Lower punches in a tablet press must not fly up off their cam where it slows them by up to 19 m/s2, so an elastic band round the punch guide presses one plug against each of the 26 punches with about 40 N. From the turret axis, the 25.35 mm barrels of the 0.5 kg punches stand at radius 185 mm, a radial 8 mm hole leads out from each to a groove with its floor at 208.5 mm, and the band, 4 mm thick, lies in that groove and may not stand out past 215 mm. Oil and fine powder get in, the punches are hardened and ground, and 1,040 plugs are needed a year.

Gravity gives 9.8 of the 19 m/s2, so friction has to add 0.5 × 9.2 = 4.6 N. Even at a friction of 0.1, 40 N on a plug gives 4 N there and 4 N more on the far side of the bore, where it presses the punch: 8 N in all.

Nylon rubs on the ground barrel without scoring it, and the plug, not the punch, wears. A plain pin is quickly turned and parted from rod, so 1,040 a year need no mould.

The length follows from the band. Between two plugs it runs straight and comes nearer the axis. If it touched the groove's floor, the guide would take part of its force. The plug is 13.3 mm long and ends at radius 211 mm, so the band's middle passes at 211 × cos 6.9° = 209.5 mm, 1 mm clear. Over the plugs its outside is at 215 mm, the limit.

At 7.8 mm diameter it has 0.2 mm of play in its hole, so it still slides when the nylon swells a little in damp air. Both ends are chamfered 0.5 mm.

CAD program (build123d, mm):

```python
"""Drag plug. Its end on the punch is z = 0, 197.7 mm from the turret axis; z points outward."""

from functools import cache
from build123d import *

HERE = Location()
PITCH_R = 185
PLUG_D = 8
BAND_R = 211
BARREL_D = 25.35
ADD = Mode.ADD


def shape(points):
    """A closed outline; a third number rounds that corner."""
    flat = [p[:2] for p in points]
    clockwise = sum(a[0] * b[1] - a[1] * b[0] for a, b in zip(flat, flat[1:] + flat[:1])) < 0
    with BuildSketch(mode=Mode.PRIVATE) as outline:
        Polygon(*(flat[::-1] if clockwise else flat), align=None)
        for x, y, r in (p for p in points if len(p) == 3):
            fillet(outline.vertices().sort_by_distance((x, y, 0))[0], r)
    return outline.sketch


def turned(profile, mode=ADD, place=HERE, span=(0, 360)):
    """Revolves an outline of (radius, z) about z."""
    seat = place * Rot(0, 0, span[0]) * Plane.XZ.location
    revolve(shape(profile).moved(seat).faces(), Axis(place.position, Plane(place).z_dir), span[1] - span[0], mode=mode)


def shaft(start, steps, mode=ADD, place=HERE, lead=1):
    """A stepped round from (diameter, z of its end) steps, with a lead-in at both ends; a third number chamfers that step's own edges."""
    metal = 1 if mode == ADD else -1
    radii, profile, z = [step[0] / 2 for step in steps], [], start
    for k, (d, end, *edge) in enumerate(steps):
        low, high = (min(sum(edge), max(metal * (d / 2 - radii[n]), 0)) if 0 <= n < len(steps) else lead for n in (k - 1, k + 1))
        profile += [(d / 2 - metal * low, z), (d / 2, z + low), (d / 2, end - high), (d / 2 - metal * high, end)]
        z = end
    turned([(0, start), *dict.fromkeys((round(r, 6), round(h, 6)) for r, h in profile), (0, z)], mode, place)


@cache
def make_drag_plug():
    with BuildPart() as plug:
        shaft(0, [(PLUG_D - 0.2, BAND_R - PITCH_R - BARREL_D / 2)], lead=0.5)
    return plug.part


result = make_drag_plug()
```
